This wall closes the rear of a lathe turret's gear room, keeps its oil from the electrical room behind, and carries the drive motor. Positions are x, y in mm from the main shaft's axis, y up. The housing offers six M8 threads at (±40, -45), (±76, 20) and (±72, 116), and two 8 mm dowels at (±73, 40). The main shaft's tail needs a 30 x 40 x 7 lip seal on the oil side and a 20 x 42 x 12 bearing behind it; the lay shaft at (24.1, 74.2) ends in a 17 x 35 x 10 bearing and must be reachable with a 6 mm key. The tail bearing may take none of the lock's clamp force, which runs along the main shaft. The motor at (-21.7, 96.5) has a 70 mm spigot 3 mm high, four M6 screws on a 90 mm circle and a 32 mm pinion sleeve that passes through. Two G1/2 cable glands with 28 mm seats enter from the -x side, and four 3 mm leads cross at (37, 125), through a 12 mm tube glued in from the front and an M16 x 1.5 cable gland at the rear. The rear face also takes the motor cover's six M6 screws at (±58, -46), (±80, 89) and (±75, 145), and has M4 threads for the tail bearing's cap at (±28, 0), a terminal strip at (-32, 27) and (-32, 51), two earth screws at (-5, 33) and (-59, 45), and three pillars at (-46, 22), (46, -14) and (52, 46). We build 500 a year.

Seats, ports and threads all belong in one stiff plate, so I sand cast it in iron and machine it; 500 a year does not pay for a die. The 28 mm gland seats on its edge set the thickness at 30 mm. The sides have 1 degree of draft.

The tail bearing sits in a 42 mm bore from the rear and the seal in a 40 mm bore from the front. The bearing's seat is 0.5 mm deeper than the bearing, which keeps the clamp force out of it; the lay bearing's seat has the same play. The motor's opening is 35 mm, which passes the 32 mm sleeve, inside a 70 mm spigot seat 4 mm deep with an O-ring groove round it.

Behind the lay shaft a hole with an M10 x 1 thread lets the key in and is plugged in use. The cable ports open into a pocket 22 mm deep whose rim is chamfered 1 mm where leads pass. Dowel holes are 8.05 mm, so the case slides onto dowels that are tight in the housing.

CAD program (build123d, mm):

```python
"""Gear case."""

from math import cos, radians, sin, tan
from build123d import *

PITCH = {4: 0.7, 5: 0.8, 6: 1, 8: 1.25, 10: 1.5, 12: 1}  # M12 is a fine thread
TAP_DRILL = {4: 3.3, 5: 4.2, 6: 5, 8: 6.8, 10: 8.5, 12: 11}
CLEAR = {4: 4.5, 5: 5.5, 6: 6.6, 8: 9}
COUNTERBORE = {5: (10, 5.5), 6: (11, 6.5), 8: (14, 8.5)}
GLAND_W = 2.5
GLAND_H = 1.6
DOWN = (Align.CENTER, Align.CENTER, Align.MAX)
FLIP = Rot(X=180)


def polar(r, angle, about=(0, 0)):
    return about[0] + r * cos(radians(angle)), about[1] + r * sin(radians(angle))


def mirrored(half):
    return half + [(-x, *rest) for x, *rest in reversed(half) if x]


def top(points, z=0):
    """Mouths of holes in a face that looks toward +Z."""
    return [Pos(x, y, z) for x, y in points]


def under(points, z=0):
    return [place * FLIP for place in top(points, z)]


CASE_T = 30
BELLY = -56
PAD = 91
OIL_PLUG = (10, 1, 8)
LEADS = (37, 125)
LEAD_TUBE = (10, 12, 115)
GLAND_THREAD = 16
CASE_OUTLINE = mirrored([(PAD, BELLY + 1, 6), (PAD, 156, 16)])
CABLE_POCKET, CABLE_POCKET_H, CABLE_EDGE = [(-68, -39, 7), (-52, -39, 7), (-38, -18, 8), (-38, 12, 8), (-68, 12, 8)], 22, 1  # leads from both cable ports into the motor cover
CASE_BOLTS, CASE_DOWELS = mirrored([(40, -45), (76, 20), (72, 116)]), mirrored([(73, 40)])
CABLE_PORTS, G12 = [Pos(-PAD, y, CASE_T / 2) * Rot(Y=-90) for y in (-5, -34)], 20.96  # ISO 228 G1/2
COVER_SCREWS = mirrored([(58, -46), (80, 89), (75, 145)])
BEARING_D = 42
BEARING_T = 12
SHOULDER_D = 35
LAY_BEARING = (35, 10)
TAIL_SEAL = (40, 7)
END_PLAY = 0.5  # in both bearing seats, so that the tail bearing takes none of the clamp force
CAP_SCREWS = mirrored([(28, 0)])
PINION = (1, 17)
WHEEL = (1, 85)
LAY_PINION = (1.5, 17)
DRIVE_GEAR = (1.5, 87)
LAY_ANGLE, MOTOR_ANGLE = 72, 154
LAY = polar(LAY_PINION[0] * (LAY_PINION[1] + DRIVE_GEAR[1]) / 2, LAY_ANGLE)
MOTOR = polar(PINION[0] * (PINION[1] + WHEEL[1]) / 2, MOTOR_ANGLE, LAY)
MOTOR_SPIGOT = 70
MOTOR_CIRCLE = 90
MOTOR_BOLTS, MOTOR_SEAL = [polar(MOTOR_CIRCLE / 2, a, MOTOR) for a in range(45, 360, 90)], 73
STRIP = (-32, 39)
STRIP_SCREWS = [(0, -12), (0, 12)]
EARTHS = [(-5, 33), (-59, 45)]
PILLARS = [(-46, 22), (46, -14), (52, 46)]
DOWEL_SLIP = 8.05  # the case slides onto dowels that are tight in the housing
CRANK_THREAD, CRANK_WAY = (top([LAY], CASE_T), OIL_PLUG[0], 10), (top([LAY], CASE_T), 9, 20)
LAY_RELIEF = under([LAY]), 29, LAY_BEARING[1] + 1
LEAD_HOLE, LEAD_THREAD = (top([LEADS], CASE_T), LEAD_TUBE[1] + 0.1, CASE_T + 0.5), (top([LEADS], CASE_T), GLAND_THREAD, 11)
LEAD_CORE = top([LEADS], CASE_T), GLAND_THREAD - 1.5, 14
MOTOR_GLAND = (Pos(*MOTOR, CASE_T), MOTOR_SEAL)
CABLE_SEATS = CABLE_PORTS, 28, 2
CABLE_CORES = CABLE_PORTS, 19, 26
CABLE_THREADS = CABLE_PORTS, G12, 19
COVER_HOLES = top(COVER_SCREWS, CASE_T), 6, 14
SMALL_HOLES = top(CAP_SCREWS + EARTHS + PILLARS, CASE_T) + [Pos(STRIP) * p for p in top(STRIP_SCREWS, CASE_T)], 4, 11


def outline(corners):
    with BuildSketch() as sketch:
        Polygon(*[c[:2] for c in corners], align=None)
        for x, y, r in (c for c in corners if len(c) == 3):
            fillet(sketch.vertices().sort_by_distance((x, y, 0))[0], r)
    face = sketch.face()
    return face if face.normal_at().Z > 0 else -face


def drafted(corners, length, angle, end_radius=0):
    """An outline raised along Z, with sides that lean inward."""
    with BuildPart() as part:
        extrude(outline(corners), length)
        if angle:
            draft(part.faces().filter_by(Plane.XY, reverse=True), Plane.XY, angle)
        if end_radius:
            fillet(part.faces().sort_by(Axis.Z)[-1].edges(), end_radius)
    return part.part


def turned(outside, inside=None):
    with BuildPart() as part:
        with BuildSketch(Plane.XZ):
            Polygon(*outside, *reversed(inside or [(0, outside[0][1]), (0, outside[-1][1])]), align=None)
        revolve(axis=Axis.Z)
    return part.part


def tube(bore, d, length, z=0):
    return turned([(d / 2, z), (d / 2, z + length)], [(bore / 2, z), (bore / 2, z + length)])


def bored(mouths, d, depth):
    with Locations(*mouths):
        Cylinder(d / 2, depth, align=DOWN, mode=Mode.SUBTRACT)


def drilled(mouths, d, depth, point=140):
    drill = turned([(0, -depth - d / 2 / tan(radians(point / 2))), (d / 2, -depth), (d / 2, 0)], [(0, 0)])
    with Locations(*mouths):
        add(drill, mode=Mode.SUBTRACT)


def tapped(mouths, d, depth=None):
    """Threads are two diameters deep unless given, and drilled three pitches deeper."""
    drilled(mouths, TAP_DRILL[d], (depth or 2 * d) + 3 * PITCH[d])
    bored(mouths, d, depth or 2 * d)


def counterbored(mouths, d, depth):
    bored(mouths, CLEAR[d], depth)
    bored(mouths, *COUNTERBORE[d])


def lead_in(mouths, d, mouth_d):
    with Locations(*mouths):
        Cone(d / 2, mouth_d / 2, (mouth_d - d) / 2 / tan(radians(30)), align=DOWN, mode=Mode.SUBTRACT)


def cut_gland(mouth, bore):
    add(mouth * tube(bore, bore + 2 * GLAND_W, GLAND_H, -GLAND_H), mode=Mode.SUBTRACT)


def gear_case_body():
    """The wall between the oil and the dry room under the motor cover."""
    return Pos(Z=CASE_T) * Rot(Y=180) * drafted(CASE_OUTLINE, CASE_T, 1, 3)


with BuildPart() as part:
    add(gear_case_body())
    extrude(Pos(Z=CASE_T) * outline(CABLE_POCKET), -CABLE_POCKET_H, mode=Mode.SUBTRACT)
    chamfer(part.faces().sort_by(Axis.Z)[-1].inner_wires().edges(), CABLE_EDGE)
    bored(top([(0, 0), MOTOR], CASE_T), SHOULDER_D, CASE_T)
    bored([Pos(Z=CASE_T)], BEARING_D, BEARING_T + END_PLAY)
    bored([FLIP], *TAIL_SEAL)
    bored(under([LAY]), LAY_BEARING[0], LAY_BEARING[1] + END_PLAY)
    for centre, d in (((0, 0), TAIL_SEAL[0]), (LAY, LAY_BEARING[0])):
        lead_in(under([centre]), d, d + 1)
    bored(*LAY_RELIEF)
    bored(*CRANK_WAY)
    bored(*CRANK_THREAD)
    bored(top([MOTOR], CASE_T), MOTOR_SPIGOT, 4)
    cut_gland(*MOTOR_GLAND)
    tapped(top(MOTOR_BOLTS, CASE_T), 6)
    bored(*LEAD_HOLE)
    drilled(*LEAD_CORE)
    bored(*LEAD_THREAD)
    counterbored(top(CASE_BOLTS, CASE_T), 8, CASE_T)
    drilled(under(CASE_DOWELS), DOWEL_SLIP, 12)
    tapped(*COVER_HOLES)
    tapped(*SMALL_HOLES)
    bored(*CABLE_SEATS)
    bored(*CABLE_THREADS)
    drilled(*CABLE_CORES)

result = part.part
```
